- Throws coolant off a rotating spindle nose before it reaches the shaft seal, and forms a narrow gap against chips.
- Datum: the front face of the spindle's 31 mm collar, which is the ring's stop. Plus points toward the work.
- Spindle nose: 30 mm, ground. The edge of a cross hole begins at +4.45 mm and must stay open.
- Fixed cap: a recess 39.2 mm wide, from −0.5 to +0.8 mm. Keep about 0.5 mm clear of it.
- Speed up to 4,000 rpm; the nose may reach 110 °C in a long dry run.
- It is fitted after the rubber seal close behind it, which stands 200 °C.
- No outside load. 3,000 a year.

With only 4.45 mm of nose free there is no length for a screw, so the ring holds by its fit alone. The bore is 29.92 mm, 0.08 mm tight on the nose.

That fit picks the material. Heated from 20 to 150 °C, an aluminium bore grows 30 × 0.000023 × 130 = 0.09 mm and slides on, below the seal's limit. Steel would grow about half as much and stick. In service aluminium also grows faster than the steel nose. With 0.04 mm left at the loose end of the tolerances, the fit lasts to about 135 °C, above the 110 °C expected.

The ring is turned from 6061-T6 bar and anodised. It is 4 mm long and 38.2 mm across, which leaves 0.5 mm to the recess all round. The front edge is domed. A lead-in to 30.2 mm at the collar end starts the bore on the nose.

The model, in OpenSCAD:

```openscad
// Splash ring. The collar's front face, the brief's zero, lies at z = -6; minus z points toward the work.

$fn = 180;

POINT_ANGLE = 60;  // default of cone_l; the lead-in gives its own angle
NOSE_D = 30;
NOSE_TO = -6;
RING_D = 38.2;
RING_Z = -10;
RING_FLAT_D = 31;
RING_DOME = 2.4;
RING_DOME_R = 6;
RING_BORE = NOSE_D - 0.08;  // H7; pressed on hot, and still tight at top speed
RING_LEAD_D = NOSE_D + 0.2;

function cone_l(large, small = 0, angle = POINT_ANGLE) =
    (large - small) / 2 / tan(angle / 2);

// Points between a and b on the counterclockwise arc of radius r
function arc(a, b, r, steps = 24) =
    let (
        chord = b - a,
        l = norm(chord),
        centre = (a + b) / 2 + sqrt(r * r - l * l / 4) * [-chord.y, chord.x] / l,
        start = atan2(a.y - centre.y, a.x - centre.x),
        sweep = 2 * asin(l / 2 / r)
    )
    [for (i = [1 : steps - 1])
        let (t = start + sweep * i / steps)
        centre + r * [cos(t), sin(t)]];

// Half section through (radius, z) points
module profile() {
    flat_edge = [RING_FLAT_D / 2, RING_Z];
    dome_edge = [RING_D / 2, RING_Z + RING_DOME];

    polygon(concat(
        [[RING_BORE / 2, RING_Z], flat_edge],
        arc(flat_edge, dome_edge, RING_DOME_R),
        [
            dome_edge,
            [RING_D / 2, NOSE_TO],
            [RING_LEAD_D / 2, NOSE_TO],
            [RING_BORE / 2, NOSE_TO - cone_l(RING_LEAD_D, RING_BORE, 30)]
        ]
    ));
}

module ring() {
    rotate_extrude() profile();
}

ring();
```
